All of a robot's supplies plug in at this part, which closes the back of its cable box. Measured from its centre, the box's rim is 260 × 128 mm with 8 mm corners, has a 228 × 94 mm mouth, and takes M5 screws at 0 and ±116 across, ±54 up, through a rubber gasket. It carries two size 16B bulkhead housings: flange 43 × 113 mm and 4 thick, body behind it 33 × 82, four M4 screws on 32 × 103, and locking levers 57 mm wide that need finger room. An air union with an M12 thread and an M6 earth stud are also needed. Fitters pull heavy plugs by hand. Indoor factory, IP50; 300 a year.

The part is flat, full of openings and tugged at by heavy plugs. I laser-cut it from S235, 5 mm thick: stiff enough to press the gasket between six screws, and thick enough to thread directly, so the housings' screws need no nuts inside the box.

The housings stand upright, 80 mm apart, which leaves 80 − 57 = 23 mm between their levers. Their openings are 35 × 86 mm, 1 to 2 mm clear of the body all round, with eight M4 threads round them. These threads come out over the gasket, 51.5 mm from the middle where the mouth ends at 47, so their screws must stop inside the plate: M4 × 8, which reach 4 mm into it through the flange. The union's 12.5 mm hole and the M6 earth thread go 95 mm to one side, 22 above and below the middle, clear of the levers. The outline follows the box's rim, and the six fixing holes are 5.5 mm.

The part in FreeCAD (millimetres):

```python
"""Connector plate."""

import FreeCAD as App
import Part
from FreeCAD import Vector


def grid(xs, ys):
    return [(x, y) for x in xs for y in ys]


def both(size):
    return -size, size


CLEAR = {3: 3.4, 4: 4.5, 5: 5.5, 6: 6.6, 8: 9, 10: 11, 14: 15.5}
OVER = 5
PLATE_T = 5
BOX_H = 128
BOX_W = 260
BOX_PLATE_TAPS = grid((-116, 0, 116), both(54))
BOX_CORNER = 8
CONNECTOR_CUT = (35, 86)
CONNECTOR_HOLES = grid(both(16), both(51.5))
CONNECTOR_AT = grid(both(40), (0,))
AIR_AT = (-95, 22)
EARTH_AT = (-95, -22)
UNION_HOLE = 12.5


def pad(x, y, z, w, h, r, height):
    """A rectangle with round corners, raised from the plane."""
    box = Part.makeBox(w, h, height, Vector(x - w / 2, y - h / 2, z))
    corners = [e for e in box.Edges if e.BoundBox.ZLength > height / 2]
    return box.makeFillet(r, corners)


def pierce(points, d):
    return [Part.makeCylinder(d / 2, PLATE_T + 2 * OVER, Vector(x, y, -OVER)) for x, y in points]


CONNECTOR_TAPS = [(x + u, y + v) for x, y in CONNECTOR_AT for u, v in CONNECTOR_HOLES]

plate = pad(0, 0, 0, BOX_W, BOX_H, BOX_CORNER, PLATE_T)

cuts = pierce(BOX_PLATE_TAPS, CLEAR[5])
cuts += pierce([AIR_AT], UNION_HOLE)
cuts += [pad(x, y, -OVER, *CONNECTOR_CUT, 2, PLATE_T + 2 * OVER) for x, y in CONNECTOR_AT]
cuts += pierce(CONNECTOR_TAPS, 4)
cuts += pierce([EARTH_AT], 6)

result = plate.cut(cuts)
Part.show(result)
```
